Under a robot's deck, spilled drinks land on a flat steel plate and run to drains at the front. This part keeps them from the electronics on one side. Coordinates in mm from the plate's centre, x forward.

- The plate's upright rim is at x -383.5 and x 383.5. Close the barrier against both.
- The wet side holds a glass clamp, x -297 to 371, with its edge at y 45, and a foot plate, x -376 to -310, with its edge at y 124. Both stay inside the barrier.
- The dry side holds a grommet at x -190, from y 57; posts from y 58; and a circuit board from x -290, y 125.
- The deck is 62 above the plate.
- Sugary drinks and cleaning water, at room temperature.
- No holes in the plate for fixing.
- 120 a year.

The barrier has to seal on a flat plate without screws, so I use self-adhesive EPDM, which water and drinks don't harm. Cut by laser from 8 mm sheet, the whole path is one piece, with no joint between its ends.

The narrow place is between the clamp at y 45 and the grommet at y 57. A 6 mm wide strip from y 47 to 53 leaves 2 mm and 4 mm. It runs straight from the front rim to x -308. There it turns outward, 2 mm clear of the foot plate, and at y 126 to 132 it turns again to the rear rim, staying 12 mm behind the circuit board.

It stands 8 mm high. The drains carry the liquid off, so it only has to turn a flow aside. The bends have a 2 mm radius.

The ends are sealed with butyl. The strip is 767 mm long in a space of 767 mm, so nothing presses its ends against the rims, and one cut 1 mm short would by itself leave a 1 mm gap to the electronics. Each end therefore gets a bead of butyl sealant against rim and plate, over the full 8 mm of height, when the strip is stuck down. It fills such a gap. Butyl sticks to EPDM, where silicone would peel off; a note in the program calls for it.

The part in FreeCAD (millimetres):

```python
"""Back kerb. x and y are from the plate's centre; the plate's top is z = 341."""

import FreeCAD as App
import Part
from FreeCAD import Vector

LENGTH = 770
RIM_Z = 337
SKIN = 1.5
PAN_T = 4
PAN_Z = RIM_Z + PAN_T
KERB_W, KERB_H, KERB_Y, KERB_GAP = 6, 8, 47, 2  # width, height, y of the face towards the clamp, gap to the foot plate
FOOT_PLATE = (-376, -310, -70, 124)

side = 1
foot_y = FOOT_PLATE[3]

end, knee, near, far = LENGTH / 2 - SKIN, FOOT_PLATE[1] + KERB_GAP, side * KERB_Y, foot_y + side * KERB_GAP
# When the strip is stuck down, each end gets a bead of butyl sealant against rim and plate, over the full height
plan = [
    (knee, near),
    (end, near),
    (end, near + side * KERB_W),
    (knee + KERB_W, near + side * KERB_W),
    (knee + KERB_W, far + side * KERB_W),
    (-end, far + side * KERB_W),
    (-end, far),
    (knee, far),
]
outline = Part.makePolygon([Vector(x, y, PAN_Z) for x, y in plan + plan[:1]])
strip = Part.Face(outline).extrude(Vector(0, 0, KERB_H))

# The upright edges at the two bends
bends = [e for e in strip.Edges
         if e.BoundBox.ZLength > KERB_H / 2 and knee - 1 < e.CenterOfMass.x < 0]
strip = strip.makeFillet(2, bends)

result = strip
Part.show(result)
```
